A child's thumb rests on this part and pushes a handset stick through 25° each way. Each handset has two, so plan for 40,000 a year.

Heights are from the stick's pivot. The lever is Ø3 with two flats 2 mm apart, and its end is at 17.5 mm. A dust dome already sits on the lever and offers a flat seat, Ø5.6, at 13.2 mm. The shell's rim round the stick is at 11.1 mm, with an opening of radius 9.3.

Nothing may touch the rim at full tilt. The handset's height limit leaves 30 mm above the pivot. The part is pushed on last, from outside and without glue, and must not work loose or turn under the thumb.

The thumb needs a broad pad and the shell's opening a slim neck, so the cap is a 12 mm pad on a 5 mm neck. It is injection moulded in ABS, parted at the pad's rim.

The pad's top is at 20.5 mm and dished by 0.6 mm to hold the thumb. At 25° its underside stays about 3 mm above the shell's rim, while the neck passes the opening with over 1 mm to spare.

The socket copies the lever's flats with 0.05 mm of play, so the cap can't turn. Four ribs, one on each side of the lever, overlap it by 0.1 mm and crush on assembly. They start 0.5 mm inside the mouth, so the lever finds its way first.

The socket ends 0.3 mm above the lever's tip. The neck therefore seats on the dome and not on the lever.

The model, in FreeCAD:

```python
"""Stick cap. About the stick's pivot; a thumb pad with a dished top on a neck."""

import FreeCAD as App
import Part
from FreeCAD import Vector

THUMB_D, THUMB_T, THUMB_TOP, NECK_D, CROWN_Z = 12, 3, 20.5, 5, 13.2  # heights above the pivot
LEVER_D = 3
LEVER_FLAT = 2
LEVER_TOP = 17.5
SOCKET_Z = 8
LEVER_PLAY, CRUSH_R, CRUSH, CRUSH_LEAD = 0.05, 0.5, 0.1, 0.5  # crush ribs hold the cap on its lever, either way up


def lever_flats(grow=0.0):
    """The flatted end of a stick's lever, which keys the dome and the cap."""
    height = LEVER_TOP - SOCKET_Z
    width = LEVER_FLAT + 2 * grow
    end = Part.makeCylinder(LEVER_D / 2 + grow, height, Vector(0, 0, SOCKET_Z))
    return end.common(Part.makeBox(width, 2 * LEVER_D, height, Vector(-width / 2, -LEVER_D, SOCKET_Z)))


def crush_ribs(halves, mouth, end):
    """A rib on each side of a lever that is halves[0] by halves[1] from its axis; None leaves that pair out."""
    places = [(s * (half + CRUSH_R - CRUSH) * (k == 0), s * (half + CRUSH_R - CRUSH) * (k == 1)) for k, half in enumerate(halves) if half for s in (-1, 1)]
    return [Part.makeCylinder(CRUSH_R, end - mouth - CRUSH_LEAD, Vector(x, y, mouth + CRUSH_LEAD)) for x, y in places]


rim, neck, under = THUMB_D / 2, NECK_D / 2, THUMB_TOP - THUMB_T
dish = Part.Arc(Vector(0, 0, THUMB_TOP - 0.6), Vector(rim / 2, 0, THUMB_TOP - 0.4), Vector(rim - 1, 0, THUMB_TOP)).toShape()
lip = Part.Arc(Vector(rim - 1, 0, THUMB_TOP), Vector(rim - 0.3, 0, THUMB_TOP - 0.3), Vector(rim, 0, THUMB_TOP - 1)).toShape()
side = Part.makePolygon([Vector(x, 0, z) for x, z in (
    (rim, THUMB_TOP - 1), (rim - 0.05, THUMB_TOP - 1.6), (rim - 1, under + 0.4), (neck + 0.8, under), (neck + 0.1, under - 0.8), (neck, CROWN_Z),
    (0, CROWN_Z), (0, THUMB_TOP - 0.6))])
profile = Part.Face(Part.Wire([dish, lip] + side.Edges))
cap = profile.revolve(Vector(0, 0, 0), Vector(0, 0, 1), 360)
cap = cap.cut(lever_flats(LEVER_PLAY).translated(Vector(0, 0, 0.3)))
cap = cap.multiFuse(crush_ribs((LEVER_FLAT / 2, LEVER_D / 2), CROWN_Z, LEVER_TOP + 0.5)).removeSplitter()

result = cap
Part.show(result)
```
